This part holds the front roller of a pull-out battery tray. The tray's rail passes over the roller, and the part hangs beneath a fixed steel channel whose underside is 40 mm wide. This underside is the channel's lower leg, 8 mm thick. The channel is 70 mm high and opens toward the tray, and the face that the roller is clamped to stands 6 mm in from the leg's free edge.

The roller is a bought stud type, 52 mm in diameter and 24 mm wide. Its centre must lie 31 mm below the channel's underside. The stud is 20 mm in diameter with a plain shank 19.5 mm long, then M20 × 1.5 thread for a 16 mm nut; it is 40.5 mm long in all. The roller's middle stands 12.8 mm from the face that the stud is clamped to.

With the tray fully out, the rail presses down on the roller with 6.5 kN, centred up to 18.5 mm from that face. It must not tilt, or the rail will run off. 80 a year.

To keep the roller from tilting, the stud needs a close hole and a firm clamp. The cheek is a 20 mm S235 plate. That is 0.5 mm more than the plain shank, so the nut pulls up on the plate and not on the end of its thread. The outline is laser-cut; the 20 mm hole is reamed afterwards.

The hole's centre is 31 mm below the top edge, which is welded to the channel. That edge is 76 mm long, and the plate narrows to 56 mm at its rounded foot, 28 mm below the hole.

The load acts up to 18.5 + 10 = 28.5 mm from the plate's middle, a moment of 185 N m. Across the hole 45 mm of width remains. Bending there gives about 61 MPa and direct load 7 MPa, so 68 MPa together, and the long top edge spreads the moment over the weld.

The channel's leg is too weak for this plate alone. The load acts 18.5 + 26 = 44.5 mm from the leg's root, a moment of 289 N m. Over the plate's 76 mm, 8 mm of steel would then see about 357 MPa, and S235 yields at 235. Even if half as much again of the leg's length helped, it would be at its yield point, and the roller could tilt.

The plate therefore has two 10 mm S235 ribs on its back, 46 mm apart, so that a socket reaches the nut between them. Each runs under the leg, 25 mm deep, and up the full 70 mm of the channel's back, 20 mm wide, and is welded to plate, leg and back. With 60 mm of the back's width they see about 115 MPa, half of the yield point.

The part in CadQuery (millimetres):

```python
"""Roller cheek with its two ribs. The origin is the hole's centre on the roller's face; y points up, and the channel's underside is at y = 31."""

import cadquery as cq

RAIL_Z = 20  # top of the track under the cart that carries the tray, not the tray's own rail
CELL_H = 335
TRAY_Z = RAIL_Z + 56
TRAY_T = 5
TRAY_H = TRAY_T + CELL_H
DRAWER_L = 2000
TRAY_RAIL_H = 70
TRAY_RAIL_T = 20
TRAY_RAIL_Z = TRAY_Z + TRAY_H - TRAY_RAIL_H
ROLLER_D = 52
ROLLER_STUD = 20
ROLLER_LIFT = 40
RUNNER = (70, 40, 8, DRAWER_L)  # channel: height, legs, wall, length
RUNNER_Z = TRAY_RAIL_Z + ROLLER_LIFT
RUNNER_LOW = RUNNER_Z - RUNNER[0] / 2
CHEEK_L = 76
CHEEK_R = 28
CHEEK_SETBACK = 6  # from the free edge of the channel's leg to the roller's face
RIB_T = 10
RIB_GAP = 46  # room for a socket on the roller's nut
RIB_DEPTH = 25  # under the channel's leg
RIB_W = 20  # behind the channel's back

top = RUNNER_LOW - TRAY_RAIL_Z + ROLLER_D / 2

back = RUNNER[1] - CHEEK_SETBACK  # outer face of the channel's back, from the roller's face

cheek = (
    cq.Workplane("XY")
    .polyline([(-CHEEK_R, -CHEEK_R), (CHEEK_R, -CHEEK_R), (CHEEK_L / 2, top), (-CHEEK_L / 2, top)])
    .close()
    .moveTo(0, 0)
    .circle(ROLLER_STUD / 2)
    .extrude(TRAY_RAIL_T)
    .edges("|Z")
    .edges("<Y")
    .fillet(CHEEK_R - 5)
)

# A rib's outline (y, z): under the leg, then up the channel's back
rib = (
    cq.Workplane("YZ")
    .workplane(offset=RIB_GAP / 2)
    .polyline([
        (top - RIB_DEPTH, TRAY_RAIL_T), (top, TRAY_RAIL_T), (top, back), (top + RUNNER[0], back),
        (top + RUNNER[0], back + RIB_W), (top - RIB_DEPTH, back + RIB_W),
    ])
    .close()
    .extrude(RIB_T)
)

result = cheek.union(rib).union(rib.mirror("YZ"))
```
